- Two legs of a drawing compass turn on two parallel pivot screws, 8.4 mm apart, with plain shanks of 2.57 mm. This part lies flat against the side of both leg hubs, one on each side.
- Its job is to give the hubs a steady rubbing face and to tie the two pivots together.
- Clamping: 150 N along each screw.
- Pull: when the legs reach their opening stop, the pivots are pushed apart with up to 125 N, shared by the two parts.
- The legs swing 43° each; a leg must not drag its screw round.
- Room: 1.05 mm between the hub face and the plastic cheek. Each leg thickens 3.7 mm from its pivot axis, on the side toward its point.
- Dry, indoors, handled by children.
- 400,000 a year.

This is a flat link with two holes, so I stamp it from strip and tumble off the burrs. Stainless steel 430 stays clean as a dry rubbing face without plating that would wear through.

It is 1 mm thick, which leaves 0.05 mm in the 1.05 mm gap. The ends are rounded to 3.3 mm about each pivot, 0.4 mm short of where the leg thickens. That makes it 15 mm long and 6.6 mm wide.

The holes are 2.6 mm, 0.03 mm over the shanks, and wider than the strip is thick, so the punches last. Beside a hole 4 mm² of steel is left; half of 125 N gives about 16 MPa there.

Because the plate sits on both screws it can't turn. The hubs rub on it, and no leg can drag a screw loose.

The model, in FreeCAD:

```python
"""Friction plate. One lies on each side of the hubs. They tie the pivots together, bear the opening stop's force, and keep the legs from turning the screws."""

import FreeCAD as App
import Part
from FreeCAD import Vector

PLATE_T = 1
PLATE_R = 3.3
PIVOT_D = 2.6
MODULE = 0.7
TEETH = 12
PIVOT_X = MODULE * TEETH / 2
PIVOTS = [(-PIVOT_X, 0), (PIVOT_X, 0)]

bottom_left = Vector(-PIVOT_X, -PLATE_R, 0)
bottom_right = Vector(PIVOT_X, -PLATE_R, 0)
top_right = Vector(PIVOT_X, PLATE_R, 0)
top_left = Vector(-PIVOT_X, PLATE_R, 0)

outline = Part.Wire([
    Part.LineSegment(bottom_left, bottom_right).toShape(),
    Part.Arc(bottom_right, Vector(PIVOT_X + PLATE_R, 0, 0), top_right).toShape(),
    Part.LineSegment(top_right, top_left).toShape(),
    Part.Arc(top_left, Vector(-PIVOT_X - PLATE_R, 0, 0), bottom_left).toShape(),
])

plate = Part.Face(outline).extrude(Vector(0, 0, PLATE_T))
for x, y in PIVOTS:
    plate = plate.cut(Part.makeCylinder(PIVOT_D / 2, PLATE_T, Vector(x, y, 0)))

result = plate
Part.show(result)
```
